The top of a drone's landing leg is a thin laminate tube held by screws in a metal socket. The tube wall is too thin for threads and could be crushed, so something is needed inside it.

- Tube: 25 mm outside, 22 mm bore.
- The socket grips the top 28 mm of the tube.
- Two M3 x 10 button-head screws enter from one side, 8 and 21 mm below the tube's top. Their heads bear 14.8 mm from the tube's axis.
- A hard landing bends the tube with 29 N m at the socket's mouth.
- The part stays in the tube for good; the leg may be unscrewed for service.
- 4,000 a year.

Over a 28 mm grip, 29 N m becomes a pair of side forces of more than 1 kN, pressing on a 1.5 mm laminate wall. The plug backs that wall along the whole grip, so it is 28 mm long and solid.

It is turned from 6061-T6 bar to 21.9 mm, which leaves 0.1 mm in the bore for adhesive. Two M3 holes are tapped across it in a jig, 8 and 21 mm from the top. They start at one side and end 1 mm short of the axis, so the far side stays whole.

The screws reach about 6 mm into the metal, twice their diameter, so they can be taken out and refitted without wearing laminate. Solid, the plug weighs 28 g. Boring it out would save little and add a step.

The model, in CadQuery:

```python
"""Leg plug."""

import cadquery as cq

BOND = 0.1
LEG_D = 25
LEG_WALL = 1.5
LEG_SCREWS, LEG_PLUG_L = (8, 21), 28  # from the top of the tube

plug = cq.Workplane("XY").circle((LEG_D - 2 * LEG_WALL - BOND) / 2).extrude(-LEG_PLUG_L)
holes = (
    cq.Workplane("YZ", origin=(-1, 0, 0))
    .pushPoints([(0, -z) for z in LEG_SCREWS])
    .circle(3 / 2)
    .extrude(-(LEG_D - 1))
)

result = plug.cut(holes)
```
